A belt drive runs along the top of a guide, between two end covers 4,150 mm apart, and a moving foot straddles it. The drive needs a fixed hood that passes through the foot. It comes in two equal halves that meet in the middle; design one half.

Heights count from the table, widths from the guide's middle. The opening in the foot is ±128 mm wide, from 683 to 830 mm high. Sheet covers on the foot's ends narrow it to ±124 mm, and to 815 mm at the top. The drive inside reaches ±70 mm and 770 mm high. Brush strips on both sides end at ±118.5 mm, at a height of 700 mm, and the hood should close the gap between them.

At the outer end a tab with its top at 808 mm has two screw points, ±60 mm across and 16 mm in from the end. At the joint, aluminium bars inside both sides, 8 mm thick and 60 mm high, have M6 threads at 750 mm high, 20 and 170 mm from the joint. Nothing else supports it. Eighty a year, visible, indoors.

Only the ends and the joint hold the hood, so the two halves together are a beam of over 4 m. A channel open below gives the depth and lets the foot's web pass under it.

I make it 236 mm wide, 112 mm high and 4 mm thick. It leaves 10 mm to the foot on each side, 18 mm above and 17 mm below; to the foot's covers it leaves 6 mm on each side and 3 mm above. It weighs 4.9 kg/m, and with I = 2.26×10⁶ mm⁴ an unbroken hood would sag about 1.2 mm. The bars at the joint are less stiff than the channel and make this about 1.9 mm, far less than the 17 mm below. Play in the joint's holes could let the middle drop 8 mm more, so it is propped level until the screws are tight.

The section is constant and 80 halves use some 166 m a year, so it is an extrusion in 6063, straighter over 2 m than folded sheet. Each half is sawn to 2,074 mm, which leaves 0.5 mm at either end.

Two 5 mm holes in the top fit the tab. Two 6.6 mm holes in each side take the joint's screws, whose low heads, 3.3 mm high, still clear the foot's covers by 2.7 mm. Powder coat finishes it.

The part in CadQuery (millimetres):

```python
"""Guide hood. Two of them span the guide, and pass through the foot. x counts from the guide's middle, y from the joint and z from the table."""

import cadquery as cq

TABLE_L = 4150
WALL_TOP = 700
HOOD_W, HOOD_TOP, HOOD_T = 236, 812, 4
SPLICE_Z = 750
SPLICE_Y = (20, 170)
BEND_R = 3
SEAM = 0.5
TAPPING_HOLE = 5
CLEAR = {3: 3.4, 4: 4.5, 5: 5.5, 6: 6.6, 8: 9, 10: 11, 12: 13.5}
BOTH = (-1, 1)

LENGTH = TABLE_L / 2 - 2 * SEAM
HEIGHT = HOOD_TOP - WALL_TOP


def bent_block(width, height, radius):
    """A block along the guide, with its two upper edges rounded."""
    return (
        cq.Workplane("XY", origin=(0, SEAM, WALL_TOP))
        .box(width, LENGTH, height, centered=(True, False, False))
        .edges("|Y and >Z")
        .fillet(radius)
    )


hood = bent_block(HOOD_W, HEIGHT, BEND_R + HOOD_T).cut(
    bent_block(HOOD_W - 2 * HOOD_T, HEIGHT - HOOD_T, BEND_R)
)

hood_screws = (
    cq.Workplane("XY", origin=(0, 0, HOOD_TOP))
    .pushPoints([(s * 60, TABLE_L / 2 - 16) for s in BOTH])
    .circle(TAPPING_HOLE / 2)
    .extrude(-HOOD_T)
)

# through both walls
splice_screws = (
    cq.Workplane("YZ")
    .pushPoints([(y, SPLICE_Z) for y in SPLICE_Y])
    .circle(CLEAR[6] / 2)
    .extrude(HOOD_W / 2, both=True)
)

result = hood.cut(hood_screws).cut(splice_screws)
```
